- Joins a rubber suction cup to a gripper port and carries its air. Heights count from the rubber's top face, up positive.
- Rubber neck: free bore 14 mm down to -8.5, then an 18.7 mm recess to -12.4. A 25 mm ring backs the neck from -7.4 to -3.4.
- Below the recess, ribs leave 19.7 mm free; a filter rises to -18.
- Port: G3/8, ISO 1179-1, 11 mm deep, spot face at least 25 mm, mouth at most 18 mm. Seal: O-ring 16.5 × 2 mm.
- Screen, 11.6 × 1.8 mm, flush in the upper end; its 9 mm lower opening must allow pushing out from below.
- Loads: 125 N pull from the rubber, 61 N sideways at -35.4, 8 N m from a thin open spanner.
- Replacement rubber must fit again. 0 to 80 °C, oil traces; at most 20 g.
- 50,000 a year.

Every diameter here shares one axis, so the fitting is turned from 6061-T6 bar, the face groove included; only the flats are then milled. It weighs about 15 g; steel would weigh 44 g.

The 16 mm shank squeezes the neck's wall from 5.5 to 4.5 mm inside the ring. It is 9.5 mm long, 1 mm more than the free bore, so the squeezed rubber can grow and still snap in behind the barb. The barb is 18.5 mm across, below the ring. Its 30 degree lead starts at 13.9 mm and so enters the 14 mm bore, and its rounded edges do not cut rubber. The spigot ends at -14.5, leaving 3.5 mm for air above the filter.

The flange is 6 mm high, with 24 mm flats. The O-ring groove is 17 to 22 mm across and 1.55 mm deep, so the ring's crown, at 19 mm, seals outside the port's mouth. The side load bends the thread relief with 61 × 41.4 = 2,530 N mm, about 10 MPa.

The model, in OpenSCAD:

```openscad
// Fitting.

$fn = 96;

NECK_L = 8.5; // length of the rubber neck's free bore
THREAD_D = 16.662;
THREAD_L = 10; // with its relief; the thread is cut on the lathe and drawn plain
THREAD_CHAMFER = 1;
RELIEF_D = 14.8;
RELIEF_L = 1.5;
RELIEF_ROOT = 0.4;
FLANGE_D = 28;
FLANGE_H = 6;
FLANGE_CHAMFER = 2.1;
FLATS = 24; // ISO 272, for a thin spanner: the flats are only as high as the flange
GROOVE_IN_D = 17; // the O-ring's groove lies just outside the thread's crests, not under them
GROOVE_W = 2.5;
GROOVE_DEPTH = 1.55; // squeezes the O-ring 21 % and is 79 % full
BORE_D = 10;
BORE_CHAMFER = 0.5;
EDGE_BREAK = 0.15;
SHANK_D = 16;
SNAP_ROOM = 1; // of shank past the free neck: the squeezed neck grows into it, and its shoulder can spring in behind the barb
SHANK_ROOT = 0.5;
BARB_D = 18.5;
BARB_L = 5;
BARB_LEAD = 4; // the tip enters the neck's free bore
BARB_ANGLE = 30;
BARB_EDGE = 0.7; // on its back and its crest, and in the corner of the rubber that hangs on it
TIP_R = 0.5;
SEAT_D = 11.5; // H9
RIM_DEPTH = 1.1; // from the end face down to the cloth
RIM_T = 0.2;
MESH_WIRE = 0.25;
FITTING_TOP = FLANGE_H + THREAD_L;
GROOVE_D = GROOVE_IN_D + 2 * GROOVE_W;
SHANK_L = NECK_L + SNAP_ROOM;
SPIGOT_L = SHANK_L + BARB_L;
BARB_TIP_D = BARB_D - 2 * BARB_LEAD * tan(BARB_ANGLE);
MESH_T = 2 * MESH_WIRE;
RIM_H = RIM_DEPTH + MESH_T + RIM_T;

groove_floor = FLANGE_H - GROOVE_DEPTH;
relief_top = FLANGE_H + RELIEF_L;
seat_floor = FITTING_TOP - RIM_H;

ARC_STEPS = 12;
eps = 0.01;

// The arc of radius r that rounds corner p between its neighbours a and b.
function arc(a, p, b, r) =
    let (
        u = (a - p) / norm(a - p),
        v = (b - p) / norm(b - p),
        half = acos(u * v) / 2,
        centre = p + (u + v) / norm(u + v) * r / sin(half),
        start = p + u * r / tan(half) - centre,
        from = atan2(start[1], start[0]),
        sweep = sign(cross(-u, v)) * (180 - 2 * half)
    )
    [for (i = [0:ARC_STEPS])
        let (t = from + sweep * i / ARC_STEPS)
        centre + r * [cos(t), sin(t)]];

function xy(p) = [p[0], p[1]];

// Points are [x, y] or, for a rounded corner, [x, y, radius].
function rounded(points) =
    let (n = len(points))
    [for (i = [0:n - 1])
        let (p = points[i])
        each len(p) == 2
            ? [p]
            : arc(xy(points[(i + n - 1) % n]), xy(p), xy(points[(i + 1) % n]), p[2])];

module section() {
    polygon(rounded([
        [BORE_D / 2, BORE_CHAMFER - SPIGOT_L],
        [BORE_D / 2 + BORE_CHAMFER, -SPIGOT_L],
        // barb
        [BARB_TIP_D / 2, -SPIGOT_L, TIP_R],
        [BARB_D / 2, BARB_LEAD - SPIGOT_L, BARB_EDGE],
        [BARB_D / 2, -SHANK_L, BARB_EDGE],
        [SHANK_D / 2, -SHANK_L, SHANK_ROOT],
        [SHANK_D / 2, 0, SHANK_ROOT],
        // flange
        [FLANGE_D / 2 - EDGE_BREAK, 0],
        [FLANGE_D / 2, EDGE_BREAK],
        [FLANGE_D / 2, FLANGE_H - FLANGE_CHAMFER],
        [FLANGE_D / 2 - FLANGE_CHAMFER, FLANGE_H],
        // O-ring groove
        [GROOVE_D / 2, FLANGE_H],
        [GROOVE_D / 2, groove_floor],
        [GROOVE_IN_D / 2, groove_floor],
        [GROOVE_IN_D / 2, FLANGE_H],
        // thread and its relief
        [RELIEF_D / 2, FLANGE_H, RELIEF_ROOT],
        [RELIEF_D / 2, relief_top],
        [THREAD_D / 2, relief_top + (THREAD_D - RELIEF_D) / 2],
        [THREAD_D / 2, FITTING_TOP - THREAD_CHAMFER],
        [THREAD_D / 2 - THREAD_CHAMFER, FITTING_TOP],
        // seat for the screen
        [SEAT_D / 2 + EDGE_BREAK, FITTING_TOP],
        [SEAT_D / 2, FITTING_TOP - EDGE_BREAK],
        [SEAT_D / 2, seat_floor],
        [BORE_D / 2, seat_floor]
    ]));
}

module fitting() {
    difference() {
        rotate_extrude() section();

        // spanner flats
        for (side = [0, 180])
            rotate([0, 0, side])
                translate([FLATS / 2, -FLANGE_D / 2, -eps])
                    cube([FLANGE_D / 2, FLANGE_D, FLANGE_H + 2 * eps]);
    }
}

fitting();
```
